- Sits between a bearing cap and the end face of a saw's spindle housing. Its thickness decides how far the cap reaches in toward the bearing, and so the end play at that bearing, which must be 0.05 to 0.1.
- Housing face: 215 across, with a 160 bore.
- The cap's spigot, 159.9 across, passes through. It stands 11 from the cap's flange, and the bearing's ring lies nominally 10 inside the housing face.
- Six M10 screws on a 188 circle clamp the joint.
- Grease inside, water outside.
- Fitters choose it after measuring each spindle.
- Two per saw, 120 a year.

The spigot is 1 longer than the space for it, so a 1 mm shim brings the cap just onto the bearing. I make that the middle thickness and cut a set about it. Sheet strays by 0.05 or more and comes in coarser steps than that, so no ring is sure to give the right play as cut. The fitter measures the gap that is left under the cap's flange when the spigot touches the bearing, takes the next ring that measures at least 0.15 more than that and has it surface-ground to the gap plus 0.07, within 0.02. At nominal sizes that is 1.07; the 1 drawn leaves no play. The fitter can then correct an error in either direction and leave the 0.05 to 0.1 of play, without machining a cap again.

The shim is a full ring and not loose segments, so the cap is supported evenly and water finds no open gap. Dry metal faces still weep, so both sides of the shim get a thin smear of sealing compound, which the screws squeeze down to the metal. It is 215 across, flush with the housing. The 161 bore clears the spigot by about 0.5 all round, so the spigot centres the cap and the shim does not.

Sheet steel S235 is hard enough under six M10 screws and is cut by laser in one pass, with 11 mm holes. All edges are deburred before the ring is ground and again after, as a burr would hold the cap off. A film of oil stops rust in the box of spares; it is cleaned off with solvent before the sealing compound goes on.

The model, in build123d:

```python
"""Cap shim."""

import math
from collections import namedtuple
from build123d import *

UP = (0, 0, 1)
HOUSING_BOSS = 215
BEARING_OD = 160
CAP_SHIM = 1  # chosen at assembly, for 0.05 to 0.1 of end play
CAP_BOLTS = 188
Metric = namedtuple("Metric", "pitch core clear head key flats hex_h nut_h")
ISO = {
    4: Metric(0.7, 3.3, 4.5, 7, 3, 7, 2.8, 3.2),
    5: Metric(0.8, 4.2, 5.5, 8.5, 4, 8, 3.5, 4.7),
    6: Metric(1, 5, 6.6, 10, 5, 10, 4, 5.2),
    8: Metric(1.25, 6.8, 9, 13, 6, 13, 5.3, 6.8),
    10: Metric(1.5, 8.5, 11, 16, 8, 16, 6.4, 8.4),
    12: Metric(1.75, 10.2, 13.5, 18, 10, 18, 7.5, 10.8),
    14: Metric(2, 12, 15.5, 21, 12, 21, 8.8, 12.8),
    16: Metric(2, 14, 17.5, 24, 14, 24, 10, 14.8),
    20: Metric(2.5, 17.5, 22, 30, 17, 30, 12.5, 18),
}
Holes = namedtuple("Holes", "kind d way depth points blind pitch sink", defaults=(False, 0, 0))


def drilled(d, way, depth, points, blind=False):
    return Holes("drill", d, way, depth, points, blind)


def clearing(m, way, depth, points):
    return drilled(ISO[m].clear, way, depth, points)


def pilot(holes):
    """Diameter and depth of the drill that goes ahead of a tap or reamer."""
    if holes.kind == "tap":
        coarse = holes.d in ISO and ISO[holes.d].pitch == holes.pitch
        return ISO[holes.d].core if coarse else round(2 * (holes.d - holes.pitch)) / 2, holes.depth + 3 * holes.pitch
    return (holes.d - (0.2 if holes.d < 13 else 0.5), holes.depth + 0.5) if holes.kind == "ream" else (holes.d, holes.depth)


def aim(point, way):
    """The place whose z points along way."""
    return Plane(point, z_dir=way).location


def drill(table):
    """Cuts a table of holes into the part being built."""
    start = (Align.CENTER, Align.CENTER, Align.MIN)
    for holes in table:
        with Locations(*[aim(point, holes.way) for point in holes.points]):
            Cylinder(holes.d / 2, holes.depth, align=start, mode=Mode.SUBTRACT)
            if holes.sink:
                with Locations((0, 0, -1)):
                    Cone(holes.sink / 2 + 1, 0, holes.sink / 2 + 1, align=start, mode=Mode.SUBTRACT)
            if holes.blind:
                d, depth = pilot(holes)
                Cylinder(d / 2, depth, align=start, mode=Mode.SUBTRACT)
                with Locations((0, 0, depth)):
                    Cone(d / 2, 0, 0.3 * d, align=start, mode=Mode.SUBTRACT)


def circle(d, count, z=0, first=0, at=(0, 0)):
    turns = [math.radians(first + 360 * k / count) for k in range(count)]
    return [(at[0] + d / 2 * math.cos(t), at[1] + d / 2 * math.sin(t), z) for t in turns]


d = HOUSING_BOSS
wall = (HOUSING_BOSS - BEARING_OD - 1) / 2
start = 0
end = CAP_SHIM
holes = [clearing(10, UP, CAP_SHIM, circle(CAP_BOLTS, 6, 0, 30))]

with BuildPart() as tube:
    with BuildSketch(Plane.XY.offset(start)):
        Circle(d / 2)
        Circle(d / 2 - wall, mode=Mode.SUBTRACT)
    extrude(amount=end - start)
    drill(holes)

result = tube.part
```
